Inside a jack's lifting arm, each crank pin needs a second support besides the arm's flank. Take the arm shaft's axis as datum, with the arm lowered.

- The crank pin, 22 mm, sits 36 mm behind and 62.4 mm below the datum. It must be tight in this part.
- A connecting plate 8 mm thick pulls the pin forward with up to 38 kN, midway between this part and the flank.
- The flank's inner face is 43 mm from the arm's middle; a reservoir 56 mm in diameter lies along the middle.
- A steel pivot tube, 32 mm outside, lies on the datum.
- The arm's top web passes 17 mm above the datum, measured square to it, and falls forward at 16.5 degrees.
- The arm is S355, welded and then coated.
- Two per jack, 8,000 a year.

Half the pull, 19 kN, comes to this part. A flat plate of 4 mm S355 carries it: 19,000 / (22 × 4) is about 215 MPa under the pin. A rounded boss of 21 mm radius leaves at least 10 mm beside the hole, or 235 MPa there, against 355 MPa yield.

The plate has to hand the force on to the arm, so it hugs the pivot tube over more than half its circumference and follows the underside of the web for 103 mm. Both edges are welded. The straight front edge runs from the end of that seam to the boss.

At 4 mm it fits between the reservoir and the connecting plate. It is laser cut with the pin hole undersize. Welding moves the plate, so the hole is reamed afterwards, in line with the flanks.

The model, in FreeCAD:

```python
"""Crank cheek."""

import math

import FreeCAD as App
import Part
from FreeCAD import Vector


def polar(radius, degrees):
    a = math.radians(degrees)
    return Vector(radius * math.cos(a), radius * math.sin(a), 0)


ARM_T = 4
ARM_CROWN = 21
ARM_SLOPE = 16.5
CRANK_R = 72
CRANK_ANGLE = -60
CRANK_D = 22
CRANK = polar(CRANK_R, CRANK_ANGLE)
CHEEK_L = 115
CHEEK_BOSS = 21
TUBE_D = 32

under = polar(ARM_CROWN - ARM_T, 90 + ARM_SLOPE)
boss = [CRANK + polar(CHEEK_BOSS, a) for a in (-117, -45, 33)]
near = under - polar(12, ARM_SLOPE)
far = under - polar(CHEEK_L, ARM_SLOPE)
lug = polar(TUBE_D / 2 + 4, 5)

outline = Part.Wire([
    Part.makePolygon([boss[2], lug, Vector(0, 0, 0), near, far, boss[0]]),
    Part.Arc(boss[0], boss[1], boss[2]).toShape(),
])
cheek = Part.Face(outline).extrude(Vector(0, 0, ARM_T))
cheek.translate(Vector(0, 0, -ARM_T / 2))

tube = Part.makeCylinder(TUBE_D / 2, 2 * ARM_T, Vector(0, 0, -ARM_T))
crank = Part.makeCylinder(CRANK_D / 2, 2 * ARM_T, CRANK - Vector(0, 0, ARM_T))

result = cheek.cut(tube).cut(crank)
Part.show(result)
```
